A lifting saddle runs on a column with grooved rollers. If a roller breaks, this piece must hold the saddle on the rail. There are four a machine, 160 a year.

Datum: the saddle's flat back, and the axis of the M16 screw that comes through it from the front in a 17.5 mm hole. The rail runs past the screw at right angles to it. Its middle lies 22.5 mm off the saddle's back. It is a 90 degree vee, 25 mm wide, pointing at the screw's axis; the flanks would meet 34 mm from that axis, and the tip is cut flat at 36.5 mm.

In normal running nothing may touch; leave about 2 mm to each flank. After a failure the rail pushes outward with 19 kN. The column's side wall stands 46.5 mm from the screw's axis, starting 35 mm off the saddle. Fixed strikers pass 51 mm off it.

This piece idles for years and then takes 19 kN once, so it should be plain and strong. I cut it from 25 mm S355 plate, with the profile seen along the rail. A 90 degree notch mirrors the vee with 2 mm of play to each flank, and its jaws reach 6.7 mm past the rail's tip, so the saddle cannot come off sideways either. They end 43 mm from the screw, clear of the column's wall, and the piece is 45 mm deep, clear of the strikers.

The screw enters through the cut edge: M16, 28 mm deep, with 4.5 mm of plate left on each side. The push acts 22.5 mm off the saddle and tips the keeper about its outer edge, 20 mm beyond the screw. That pulls the screw with 19 × 22.5 / 20 = 21 kN. If the joint slips, the screw shears at 19,000 / 157 = 121 MPa. An M16 carries both.

The model, in build123d:

```python
"""Keeper. Hooks behind a rail if a roller fails; its origin lies under its screw, on the saddle's back, and the rail is toward -x."""

import math
from build123d import *

RIGHT = (1, 0, 0)
BACK = (0, 1, 0)
FRONT = (0, -1, 0)
UP = (0, 0, 1)
UNDER = (Align.CENTER, Align.CENTER, Align.MAX)
PITCH = {4: 0.7, 5: 0.8, 6: 1, 8: 1.25, 10: 1.5, 12: 1.75, 16: 2, 20: 2.5}
CORE = {4: 3.3, 5: 4.2, 6: 5, 8: 6.8, 10: 8.5, 12: 10.2, 16: 14}
COLUMN_D = 200
FACE_Y = -COLUMN_D / 2
RAIL_W = 25
COLUMN_RAIL_Y = FACE_Y - RAIL_W / 2
SADDLE_BACK = -135
ROLLER_VEE_R = 34
KEEPER_T = 25
KEEPER_PLAY = 2


def at(x, y, z, up=UP, ahead=None):
    """A place whose own z points up, and whose own x points ahead."""
    return Location(Plane(origin=(x, y, z), z_dir=up, x_dir=ahead or (BACK if up[0] else RIGHT)))


def bored(d, depth, places):
    with Locations(*places):
        Cylinder(d / 2, depth, align=UNDER, mode=Mode.SUBTRACT)


def drilled(d, depth, places):
    """Blind holes that end in the drill's point."""
    with Locations(*places):
        Cylinder(d / 2, depth, align=UNDER, mode=Mode.SUBTRACT)
        with Locations((0, 0, -depth)):
            Cone(0, d / 2, 0.3 * d, align=UNDER, mode=Mode.SUBTRACT)


def tapped(d, depth, places):
    """Blind threads, drilled three pitches deeper."""
    bored(d, depth, places)
    drilled(CORE[d], depth + 3 * PITCH[d], places)


apex, middle = KEEPER_PLAY * math.sqrt(2) - ROLLER_VEE_R, COLUMN_RAIL_Y - SADDLE_BACK
with BuildPart() as keeper:
    with BuildSketch():
        Polygon((apex - 12, 0), (20, 0), (20, 45), (apex - 12, 45), (apex - 12, middle + 12), (apex, middle), (apex - 12, middle - 12), align=None)
    extrude(amount=KEEPER_T / 2, both=True)
    tapped(16, 28, [at(0, 0, 0, FRONT)])

result = keeper.part
```
